Design the floor and long walls of a wet chamber in which a platform of 106 x 106 mm shakes samples up and down; two end walls and a rim, 56.35 mm above the floor, are joined to it. With the shaker's axis as centre, a fixed collar of 75 mm outside and 72 mm bore, 8.5 mm high, stands on the floor, and a 36 mm shaft guide rises through it, which can sway about 14 mm here: 2.75 mm as its sprung drive shifts and 11 mm as it rocks to its stops. The chamber hangs in an opening of 188 x 207 mm, with a fixed switch beside one long wall, 80.5 mm from the axis, and must later take two plates of 127.8 x 85.5 mm with their long sides across, swaying as much, on either side of a 16 mm gap that lies 2.5 mm off centre lengthways; it has to hold 150 mL of leaked sample below the collar's edge, is wiped with 70% ethanol, and is needed 300 times a year.

Leaked sample and ethanol stay on this surface until somebody wipes it, so it is bare 304 stainless, with no paint to lift. A deep-drawn tub would need a large tool. Instead 1.5 mm sheet is lasered and bent twice into a channel, and the ends, rim and collar are welded on tight.

The channel is 155 mm wide inside and 204 mm long, which leaves 201 mm between end walls of the same sheet. Two plates with their gap take 187 mm of that, so 14 mm remains lengthways, only 4.5 mm of it at one end, and 27 mm across, 13.6 mm a side. That is too little for the full sway of 14 mm: plates carried between the walls would strike the end wall, 9.5 mm too far out, and touch the long ones. A longer tray wouldn't pass the opening, so the designer of the plates' carrier is asked to hold them above the rim, with all of it that reaches beyond the platform at least 90 mm above the floor at the bottom of the stroke. The drive can drop 4 mm, and the closed lid's magnet, 80.5 mm from the axis like the switch, stands up to 85 mm above the floor; beside it plates would have 16.6 mm for a sway that has grown to about 17 mm. Under the lid 49 mm then remains for the carrier's floor, the plates, their cover and what fastens it. The tube clamp's knob, 32 mm high with its lock, would leave only 17 mm of that, so the carrier is to have a flatter fastening of its own; sway and a carrier's edges there are to be tested. The tray suits such a carrier: with its rim and screws it ends 60 mm above the floor, 26 mm below the carrier's edges when the drive has dropped. Outside, 204 mm passes the opening with 1.5 mm at each end, and the long wall, 79 mm from the axis, clears the switch by 1.5 mm.

Around the collar the floor has about 267 cm² (15.5 x 20.1 - 44), so 150 mL stands less than 6 mm deep, below the 8.5 mm edge. The bends have 5 mm inside radius, which a cloth can follow.

The central hole is 72 mm, flush with the collar's bore, and clears the guide by 18 mm all round at rest, and by about 4 mm at its full sway.

The part in FreeCAD (millimetres):

```python
"""Tray. Stainless chamber that drops into the deck"""

import FreeCAD as App
import Part
from FreeCAD import Vector

T = 1.5
TRAY_W, TRAY_L, TRAY_H, TRAY_R = 158, 204, 55.5, 5  # a hand passes the platform; plates sway too far for these walls, so their carrier must hold them above the rim
SEAL_GAP = 0.85
TRAY_HALF = TRAY_W / 2 - T
TRAY_TOP = TRAY_H + SEAL_GAP
UPSTAND_D = 75


def rounded(half, bottom, radius):
    """Block up to the tray's top, with a radius along its two long bottom edges."""
    block = Part.makeBox(2 * half, TRAY_L, TRAY_TOP - bottom, Vector(-half, -TRAY_L / 2, bottom))
    edges = [
        e for e in block.Edges
        if abs(e.CenterOfMass.y) < 1e-6 and abs(e.CenterOfMass.z - bottom) < 1e-6
    ]
    return block.makeFillet(radius, edges)


outside = rounded(TRAY_HALF + T, -T, TRAY_R + T)
inside = rounded(TRAY_HALF, 0, TRAY_R)
hole = Part.makeCylinder((UPSTAND_D - 2 * T) / 2, 3 * T, Vector(0, 0, -2 * T))
tray = outside.cut(inside).cut(hole)

result = tray
Part.show(result)
```
